Each propeller of a 71 g indoor drone needs a guard on its outer side. Datum: the motor's axis, the arm coming from -X, Z up from the floor.
1. It sits on a flat cap at Z 37, 12.5 mm across at the motor and drawn out toward the arm, with a round end of 2.45 mm radius about the screw, to X -9.25. A 1.4 mm screw with a 2.7 mm head goes into the cap at X -6.8.
2. The motor, 8.5 mm across with a 0.4 mm chamfer, stands up through the cap to Z 39. Rotor thrust pulls it up with 0.31 N; the guard must keep it in.
3. The propeller's hub, 4.2 mm across, starts at Z 40.3. The blades reach 29 mm radius; their lowest edge is at Z 44.4 inboard and 45.5 at the tips.
4. Nothing may reach beyond 43 mm radius.
5. It fends off walls that the craft drifts against, and springs back.
6. The owner can replace it. 400,000 a year, as light as possible, no mould slides.

Light and springy points to PP in thin round sections. A hoop 1.3 mm thick at 32.5 mm radius meets a wall 4.15 mm before the blade tips would. It covers the outer half of the disc, and its ends turn in through round corners and run back to the collar as two side spokes.

A middle spoke, 1.2 mm wide, deepens from 1.2 mm at the hoop to 1.5 at its root, where bending is greatest. All three leave the collar level and curve up to Z 43.3. That keeps them about 3 mm or more below the blades, and lets one dished parting run through the whole piece, with no slides.

The collar is 1.6 mm high and drawn out to a tab for the single screw. Around the motor it rises into a lip that reaches 0.3 mm over the can's edge, so thrust cannot lift the motor out. The lip ends at Z 39.45, 0.85 mm under the hub. A hard bump will still bend the hoop in until the blade strikes; I accept that for the weight.

CAD program (CadQuery, mm):

```python
"""Guard."""

import cadquery as cq
from math import acos, cos, hypot, sin, sqrt

SCREW_HEAD = 2.7
CLEAR_D = 1.6
MOTOR_D = 8.5
MOTOR_L = 20
MOTOR_Z = 19
CAP_Z = 37
GUARD_R, GUARD_Z, GUARD_CORNER = 32.5, 43.3, 4.5
HOOP_D, SPOKE_D, SPOKE_ROOT = 1.3, 1.2, 1.5
COLLAR_R, COLLAR_H, TAB_AT, TAB_R, TAB_SINK = 5.9, 1.6, 6.8, 2.3, 0.6
LIP, LIP_Z = 0.3, MOTOR_Z + MOTOR_L  # the collar reaches over the can's edge and keeps the motor in against its thrust


def turned(*outline):
    """A solid of revolution about Z from (r, z) corners; it is closed along the axis."""
    points = [(0, outline[0][1]), *outline, (0, outline[-1][1])]
    return cq.Workplane("XZ").polyline(points).close().revolve(360, (0, 0), (0, 1))


def drop(radius, tip, z):
    """The plan of the guard's collar: a circle about the motor, drawn out toward the screw on the arm's side."""
    c = (radius - tip) / TAB_AT
    s = sqrt(1 - c * c)
    return (
        cq.Workplane("XY", origin=(0, 0, z))
        .moveTo(-radius * c, radius * s)
        .threePointArc((radius, 0), (-radius * c, -radius * s))
        .lineTo(-TAB_AT - tip * c, -tip * s)
        .threePointArc((-TAB_AT - tip, 0), (-TAB_AT - tip * c, tip * s))
        .close()
    )


def guard_height(r):
    """The guard's spokes leave the collar level and curve up to the hoop."""
    root = CAP_Z + COLLAR_H / 2
    return root + (GUARD_Z - root) * (max(r - COLLAR_R, 0) / (GUARD_R - COLLAR_R)) ** 2


def make_guard():
    """About the motor's axis; the arm comes from -X."""
    root, bend = COLLAR_R - 0.8, GUARD_R - GUARD_CORNER
    corner_y = sqrt(bend**2 - GUARD_CORNER**2)
    sweep_to = acos(-GUARD_CORNER / bend)
    plan = [(0, root + (corner_y - root) * k / 8) for k in range(8)]
    plan += [
        (GUARD_CORNER * (1 - cos(sweep_to * k / 5)), corner_y + GUARD_CORNER * sin(sweep_to * k / 5))
        for k in range(6)
    ]
    half = [cq.Vector(x, y, guard_height(hypot(x, y))) for x, y in plan]

    guard = drop(COLLAR_R, TAB_R, CAP_Z).extrude(COLLAR_H).faces(">Z").edges().fillet(0.3)

    end = half[-1]
    left = cq.Edge.makeSpline(half, tangents=[cq.Vector(0, 1, 0), cq.Vector(end.y, -end.x, 0)])
    front = cq.Edge.makeThreePointArc(end, cq.Vector(GUARD_R, 0, GUARD_Z), cq.Vector(end.x, -end.y, end.z))
    hoop = cq.Wire.assembleEdges([left, front, left.mirror("XZ")])
    guard = guard.union(
        cq.Workplane(cq.Plane(half[0], xDir=(0, 0, 1), normal=(0, 1, 0)))
        .circle(HOOP_D / 2)
        .sweep(hoop, transition="transformed")
    )

    sections = []
    for k in range(9):  # the middle spoke deepens toward its root
        r = root + (GUARD_R - root) * k / 8
        sections.append(
            cq.Wire.makeEllipse(
                SPOKE_D / 2,
                (SPOKE_ROOT + (SPOKE_D + 0.02 - SPOKE_ROOT) * (k / 8) ** 2) / 2,
                center=cq.Vector(r, 0, guard_height(r)),
                normal=cq.Vector(1, 0, 0),
                xDir=cq.Vector(0, 1, 0),
            )
        )
    guard = guard.union(cq.Workplane(obj=cq.Solid.makeLoft(sections)))

    can = MOTOR_D / 2
    seat = CAP_Z + COLLAR_H - TAB_SINK
    return (
        guard.union(turned((can + 0.9, CAP_Z + COLLAR_H), (can + 0.6, LIP_Z + 0.45)))
        .cut(turned((can + 0.35, CAP_Z - 0.01), (can + 0.08, CAP_Z + 0.3), (can + 0.05, LIP_Z - 0.3), (can - LIP, LIP_Z + 0.05), (can - LIP, LIP_Z + 1)))
        .cut(
            turned((CLEAR_D / 2, CAP_Z - 1), (CLEAR_D / 2, seat), (SCREW_HEAD / 2 + 0.1, seat), (SCREW_HEAD / 2 + 0.15, seat + 1))
            .translate((-TAB_AT, 0, 0))
        )
    )


result = make_guard()
```
